The robot's electrics sit under a sloping hatch, 43° from level and 450 mm wide. One technician should open it without unplugging the mast's cables.

Datum: the line where the hatch's outer face meets the rear panel, and the robot's centre. The deck's underside lies 246 mm higher, its rear edge 268 mm forward. It has rear-opening slots for M4 screws 274.5 mm forward, at 205 mm left and right and 65 mm right. The mast, 60 mm wide, starts 275 mm forward. The body's side panels start 286 mm forward. The hatch's sides and lower edge rest on the hood, whose rear wall is the rear panel, through a 6 mm plastic frame bonded under the sheet.

A fixed cable spout, 36 mm across and upright, passes through 78 mm left and 212 mm forward; where it widens at the deck, keep 135 to 45 mm left free. An emergency stop sits central, 150 mm up the slope. Its carrier takes four M4 screws on a 78 mm circle, and its contact block is 43 mm across corners.

20 a year, indoors.

To come off past fixed cables, the hatch has to slide aft, so everything in its way needs an opening toward the front.

It is one 2 mm sheet of aluminium 5052-H32, laser-cut, folded once and powder-coated. The slope ends in a 20 mm flange that hangs under the deck. Three clinch nuts in it take the deck's screws; loosened, they slide out through the open slots.

The spout's notch is 39 mm wide, 1.5 mm clear each side, and flares to 90 mm through the flange. A second cut-out, 62 mm wide, clears the mast. The three screws stand where flange remains.

A 50 mm hole lets the stop's contact block through, with four 4.5 mm holes round it for the carrier. The lower edge runs on 7 mm down the slope, and so stands 5 mm aft of the rear panel. A hard slap on the button may spring the sheet by a few millimetres; that is to be tested.

The part in CadQuery (millimetres):

```python
"""Lid: the sloping hatch.

x runs to the right from the robot's centre, y forward from the rear panel's outer face, z up from the floor; the brief's datum line lies at y = 0, z = 587.
"""

import math
import cadquery as cq


def polar(r, angle):
    return r * math.cos(math.radians(angle)), r * math.sin(math.radians(angle))


def ring(d, count, start=0):
    """A bolt circle."""
    return [polar(d / 2, start + 360 / count * k) for k in range(count)]


CLEAR = {2: 2.4, 2.5: 2.9, 3: 3.4, 4: 4.5, 5: 5.5, 6: 6.6, 8: 9}
RIGHT = (1, 0, 0)
HALF = 225  # half the body's width
PANEL = 2
SEAM = 5
HOOD_FRONT = 281
SIDE_REAR = HOOD_FRONT + SEAM
SLOPE, LID_Z = 43, 587  # the lid's angle, and the height above the floor at which its outer face meets the rear panel
LID_LIP = 7
LID_PLAY = 1.5  # the lid hangs from the deck and lies on the hood's slope; it clears the spout by this at each side, and its screws have as much play in their slots
STOP_AT = 150  # the stop button's place up the lid
STOP_PCD = 78
POST_X = 205
DECK_Z = 833
LID_SCREWS = [(x, 274.5) for x in (-POST_X, 65, POST_X)]
MAST_W = 60
MAST_D = 80
MAST_Y = 315
SPOUT = (-78, 212)
SPOUT_D = 36
LID_NOTCH = (-135, -45)
NOTCH_FLARE = (316, 356)

RISE = math.tan(math.radians(SLOPE))
LID_KNEE = (DECK_Z - LID_Z) / RISE
LID_LENGTH = math.hypot(LID_KNEE, DECK_Z - LID_Z)
LID = cq.Plane(origin=(0, 0, LID_Z), xDir=RIGHT, normal=(0, *polar(1, SLOPE + 90)))  # the lid's outer face; y runs up the slope
LID_SPOUT = SPOUT[1] / math.cos(math.radians(SLOPE)) - RISE * PANEL / 2  # the spout's place up the slope
LID_FOLD = [(SIDE_REAR - LID_PLAY - 0.5, DECK_Z), (LID_KNEE, DECK_Z), (-polar(LID_LIP, SLOPE)[0], LID_Z - polar(LID_LIP, SLOPE)[1])]

# the folded sheet: its outer face runs through LID_FOLD, the inside radius is the sheet's thickness
front, knee, foot = LID_FOLD
inner_knee = (knee[0] + PANEL * math.tan(math.radians(SLOPE / 2)), DECK_Z - PANEL)
across = polar(PANEL, SLOPE - 90)
inner_foot = (foot[0] + across[0], foot[1] + across[1])
lid = (
    cq.Workplane("YZ")
    .polyline([front, knee, foot, inner_foot, inner_knee, (front[0], DECK_Z - PANEL)])
    .close()
    .extrude(HALF, both=True)
    .edges(cq.selectors.NearestToPointSelector((0, *knee)))
    .fillet(2 * PANEL)
    .edges(cq.selectors.NearestToPointSelector((0, *inner_knee)))
    .fillet(PANEL)
)

# the stop button and its screws
lip = LID_FOLD[0][0] - LID_KNEE
stop = (
    cq.Workplane(LID)
    .center(0, STOP_AT)
    .circle(25)
    .pushPoints(ring(STOP_PCD, 4, 45))
    .circle(CLEAR[4] / 2)
    .extrude(-lip)
)

# the notch, from round the spout up through the front edge
half = SPOUT_D / 2 + LID_PLAY
left, right = SPOUT[0] - half, SPOUT[0] + half
low, high = NOTCH_FLARE
end = LID_LENGTH + lip
round_y = LID_SPOUT - (57 / 2 - half)
notch = (
    cq.Workplane(LID)
    .moveTo(left, round_y)
    .lineTo(left, low)
    .lineTo(LID_NOTCH[0], high)
    .lineTo(LID_NOTCH[0], end)
    .lineTo(LID_NOTCH[1], end)
    .lineTo(LID_NOTCH[1], high)
    .lineTo(right, low)
    .lineTo(right, round_y)
    .threePointArc((SPOUT[0], round_y - half), (left, round_y))
    .close()
    .extrude(-lip)
)

deck = cq.Workplane("XY", origin=(0, 0, DECK_Z))
screws = deck.pushPoints(LID_SCREWS).circle(5.4 / 2).extrude(-PANEL)  # shank of an M4 clinch nut
mast = (
    cq.Workplane("XY", origin=(0, MAST_Y, DECK_Z))
    .rect(MAST_W + 2, MAST_D + 1 + 2 * LID_PLAY)
    .extrude(-PANEL)
)

result = lid.cut(stop).cut(notch).cut(screws).cut(mast)
```
